We need the rear cover of an actuator's gearbox. It also carries the rear mounting pin, so all thrust passes through it: 1000 N both ways, 1500 N peak, 4.3 kN in a jam. Z runs rearward from the base's front face; the screw axis is X0 Y0.

- Base: 39 wide, R19.5 about Y36, straight to Y−11, sloping to a 19 mm flat at Y−22. Gasket top Z5.65. Its lip stands 2.4 mm inside the outline, 1.1 wide, top Z7.2.
- M3 × 18 screws at (±16.5, −7.3) and (0, 52.5), threaded in Z0 to 5.
- 3 mm gear pins at (−4.71, 17.58), (6.15, 27.49), ending at Z19.3; gears and shims end at Z16.95.
- A turning M6 lock nut on the axis, to Z23.5.
- Connectors at (12.7, 14.5), top Z10.2, to be held down.
- Soft cable plug, 8.5 wide, at Z11, 45° on the motor's arc.
- 6 mm clevis pin along X at Z30.5, in a 22 mm fork.

Outdoors; 50,000 yearly.

The lug sits on a thin box, so the back has to spread its pull to the screws. Zinc die casting gives lug, walls and pin bosses in one piece; only the holes are machined.

The lug is 16 mm square at the pin, with 1° of draft and a 0.8 mm radius at its root. The back is 3 mm thick, but under the lug a pad from wall to wall makes it 4.4 and takes in both lower screws. A pocket in the lug's root clears the lock nut by 0.7 mm at its end.

Ledges beside the screws and along both side walls land on the base's lip. Push therefore crosses the joint on metal, and the gasket keeps its squeeze. The screw heads sit in notches open to the side, which a die can form without slides. Reamed sockets hold the gear pins' rear ends, and a post keeps the connectors down.

The model, in CadQuery:

```python
"""Gearbox cover."""

import math
import cadquery as cq

PIN_HOLE = 6.4  # for 6 mm clevis pins
PIN_EDGE = 9
DRAFT = 1
CORE_DRAFT = 2
LEAD_IN, CAST_FILLET = 0.3, 0.4
M3_CLEAR = 3.4
MOTOR_Y = 36
MOTOR_AT = (0, MOTOR_Y)
BOX_R = 19.5
BOX_KNEE, BOX_BOTTOM, BOX_FOOT = -11, -22, 9.5  # where the chamfers start and end, and half the flat between them
BOX_CORNER = 1.2
BOX_WALL = 2.2
COVER_SCREWS = [(-16.5, -7.3), (16.5, -7.3), (0, MOTOR_Y + 16.5)]
SCREW_BOSS_R = 2.7
BASE_T = 5
LIP_W, LIP_H, LIP_PLAY = 1.1, 2.2, 0.2  # guides the cover on, and carries it
PIN_BOSS_R, RIB_W = 3.2, 1.6
BAY_AT = (12.7, 14.5)
BAY_Z = 4.2
SEAM_GAP = 0.65
RIM_Z, BACK_Z = BASE_T + SEAM_GAP, 21.5
BACK_T, BACK_EDGE = 3, 0.6
LEDGE_R = 7  # beside each screw a ledge lands on the lip, so that screws and thrust bear on metal and the gasket keeps its squeeze
SIDE_LEDGE_L = 15  # along both side walls the lower ledges run on past the screw's axis, where the thrust crosses the joint
CEILING_Z = 17.1  # face of the pad under the lug, and of the ribs and pin bosses
NOTCH_W, NOTCH_Z = 6.2, 18.3
LUG_W, LUG_CHAMFER, LUG_L, LUG_ROOT_R = 16, 3, 18, 0.8
REAR_PIN_Z = BACK_Z + LUG_L - PIN_EDGE
NUT_POCKET = [(6.5, CEILING_Z), (6.3, 21.9), (5.2, 22.6), (5.1, 24.2)]  # radius and station
STAGES = [(0.5, 12, 30), (0.7, 12, 30), (0.7, 12, 40)]
CENTRES = [module * (pinion + wheel) / 2 for module, pinion, wheel in STAGES]
SECOND_PIN_ANGLE = 105
PIN_SOCKET_D, PIN_SOCKET_Z, REAM_DRILL, REAM_ROOM = 3.03, 19.7, 2.8, 0.6
CONNECTOR_T = 3
RELIEF_ANGLE = 45
RELIEF_Z = 11
FLANGE_R = 21.8
NECK_W = 8.2
HEEL_R = 15


def slope(angle):
    return math.tan(math.radians(angle))


def polar(radius, angle, centre=(0, 0)):
    return centre[0] + radius * math.cos(math.radians(angle)), centre[1] + radius * math.sin(math.radians(angle))


def bearing_to(start, end):
    return math.degrees(math.atan2(end[1] - start[1], end[0] - start[0]))


def level(z):
    return cq.Workplane("XY", origin=(0, 0, z))


def radial(angle, radius, z, centre=(0, 0)):
    """A plane that faces away from an axis, with its x along the screw."""
    return cq.Plane(origin=(*polar(radius, angle, centre), z), xDir=(0, 0, 1), normal=(*polar(1, angle), 0))


SECOND_PIN = polar(CENTRES[2], SECOND_PIN_ANGLE)
SPAN = math.dist(SECOND_PIN, MOTOR_AT)
FIRST_PIN = polar(CENTRES[1], bearing_to(SECOND_PIN, MOTOR_AT) - math.degrees(math.acos((CENTRES[1] ** 2 + SPAN**2 - CENTRES[0] ** 2) / (2 * CENTRES[1] * SPAN))), SECOND_PIN)
GEAR_PINS = [FIRST_PIN, SECOND_PIN]


def gearbox_outline(inset=0):
    chamfer_angle = bearing_to((BOX_FOOT, BOX_BOTTOM), (BOX_R, BOX_KNEE))
    radius, bottom = BOX_R - inset, BOX_BOTTOM + inset
    knee, foot = BOX_KNEE + inset * slope(45 - chamfer_angle / 2), BOX_FOOT - inset * slope(chamfer_angle / 2)
    return (
        cq.Sketch()
        .arc((radius, MOTOR_Y), (0, MOTOR_Y + radius), (-radius, MOTOR_Y))
        .segment((-radius, knee))
        .segment((-foot, bottom))
        .segment((foot, bottom))
        .segment((radius, knee))
        .close()
        .assemble()
        .vertices("not >Y")
        .fillet(BOX_CORNER)
    )


def cones(spots, radius, bottom, top, draft):
    """Upright cones that widen towards the top."""
    cone = cq.Solid.makeCone(radius, radius + (top - bottom) * slope(draft), top - bottom)
    return level(bottom).pushPoints(spots).eachpoint(lambda loc: cone.moved(loc), True)


def cover_shell():
    return (
        level(RIM_Z)
        .placeSketch(gearbox_outline())
        .extrude(BACK_Z - RIM_Z, taper=DRAFT)
        .faces(">Z")
        .edges()
        .fillet(BACK_EDGE)
    )


def neck():
    """The cover's notch for the strain relief: open to the rim, round at its end."""
    half = NECK_W / 2
    mouth = half + (RELIEF_Z - RIM_Z) * slope(2 * CORE_DRAFT)
    return (
        cq.Workplane(radial(RELIEF_ANGLE, HEEL_R, 0, MOTOR_AT))
        .moveTo(RELIEF_Z, -half)
        .threePointArc((RELIEF_Z + half, 0), (RELIEF_Z, half))
        .lineTo(RIM_Z, mouth)
        .lineTo(RIM_Z, -mouth)
        .close()
        .extrude(FLANGE_R - HEEL_R)
    )


def cover_casting():
    inner_z = BACK_Z - BACK_T
    lip_z = BASE_T + LIP_H
    ledges = (
        level(lip_z)
        .rect(2 * BOX_R, SIDE_LEDGE_L)
        .extrude(inner_z - lip_z, taper=-1.6 * DRAFT)
        .union(cones(COVER_SCREWS, LEDGE_R, lip_z, inner_z, 1.6 * DRAFT))
        .cut(
            level(lip_z)
            .placeSketch(gearbox_outline(BOX_WALL + LIP_PLAY + LIP_W))
            .extrude(BACK_Z - lip_z, taper=1.6 * DRAFT)
        )
    )

    # pads under the screws, the lug and the pins, tied by ribs
    pads = (
        level(CEILING_Z)  # the lug's pad spans from wall to wall, and takes in the lower screws
        .moveTo(0, (BOX_BOTTOM + SECOND_PIN[1]) / 2)
        .rect(2 * BOX_R, SECOND_PIN[1] - BOX_BOTTOM)
        .extrude(BACK_T)
        .union(level(CEILING_Z).pushPoints([COVER_SCREWS[2]]).circle(NOTCH_W / 2 + 1.6).extrude(BACK_T))
        .union(level(CEILING_Z).pushPoints(GEAR_PINS).circle(PIN_BOSS_R).extrude(BACK_T))
    )
    for start, end in ((SECOND_PIN, FIRST_PIN), (FIRST_PIN, COVER_SCREWS[2])):
        along = cq.Plane(origin=(*start, CEILING_Z), xDir=(end[0] - start[0], end[1] - start[1], 0), normal=(0, 0, 1))
        pads = pads.union(
            cq.Workplane(along).rect(math.dist(start, end), RIB_W, centered=(False, True)).extrude(BACK_T)
        )

    foot = BAY_Z + 2 * CONNECTOR_T + 0.1
    room = (
        level(RIM_Z)
        .placeSketch(gearbox_outline(BOX_WALL))
        .extrude(inner_z - RIM_Z, taper=1.6 * DRAFT)
        .faces(">Z")
        .edges()
        .fillet(0.6)
        .cut(ledges)
        .cut(cones(COVER_SCREWS, SCREW_BOSS_R, RIM_Z, inner_z, 1.6 * DRAFT))
        .cut(pads)
    )
    room = (
        room.faces("|Z")
        .filter(lambda f: abs(f.Center().z - CEILING_Z) < 0.1)
        .edges()
        .filter(lambda e: e.Center().y < SECOND_PIN[1] - CAST_FILLET)
        .fillet(CAST_FILLET)
        .cut(cones([BAY_AT], RIB_W, foot, inner_z, CORE_DRAFT))  # post that keeps the connectors down
    )

    root = LUG_W + LUG_L * slope(DRAFT)
    lug = (
        level(BACK_Z)
        .placeSketch(cq.Sketch().rect(root, root).vertices().chamfer(LUG_CHAMFER))
        .extrude(LUG_L, taper=DRAFT)
    )
    nut_pocket = (
        cq.Workplane("XZ")
        .polyline([(0, CEILING_Z), *NUT_POCKET, (0, NUT_POCKET[-1][1])])
        .close()
        .revolve(360, (0, 0, 0), (0, 1, 0))
    )
    cover = (
        cover_shell()
        .cut(room)
        .union(lug)
        .edges(cq.selectors.BoxSelector((-root / 2 - 0.5, -root / 2 - 0.5, BACK_Z - 0.1), (root / 2 + 0.5, root / 2 + 0.5, BACK_Z + 0.1)))
        .fillet(LUG_ROOT_R)
        .faces(">Z")
        .edges()
        .fillet(CAST_FILLET)
        .cut(nut_pocket)
    )
    for spot, angle in zip(COVER_SCREWS, (180, 0, 90)):  # notches for the screw heads
        cover = cover.cut(
            level(NOTCH_Z)
            .pushPoints([polar(NOTCH_W / 2, angle, spot)])
            .slot2D(2 * NOTCH_W, NOTCH_W, angle)
            .extrude(BACK_Z - NOTCH_Z, taper=-CORE_DRAFT)
        )
    return cover.cut(neck())


cover = (
    cover_casting()
    .cut(level(0).pushPoints(COVER_SCREWS).circle(M3_CLEAR / 2).extrude(BACK_Z))
    .copyWorkplane(cq.Workplane(cq.Plane(origin=(0, 0, CEILING_Z), xDir=(1, 0, 0), normal=(0, 0, -1))))
    .pushPoints([(x, -y) for x, y in GEAR_PINS])
    .cskHole(PIN_SOCKET_D, PIN_SOCKET_D + 2 * LEAD_IN, 90, depth=PIN_SOCKET_Z - CEILING_Z)
    .cut(level(CEILING_Z).pushPoints(GEAR_PINS).circle(REAM_DRILL / 2).extrude(PIN_SOCKET_Z + REAM_ROOM - CEILING_Z))
    .cut(cq.Workplane(radial(0, 0, REAR_PIN_Z)).circle(PIN_HOLE / 2).extrude(LUG_W, both=True))
)

result = cover
```
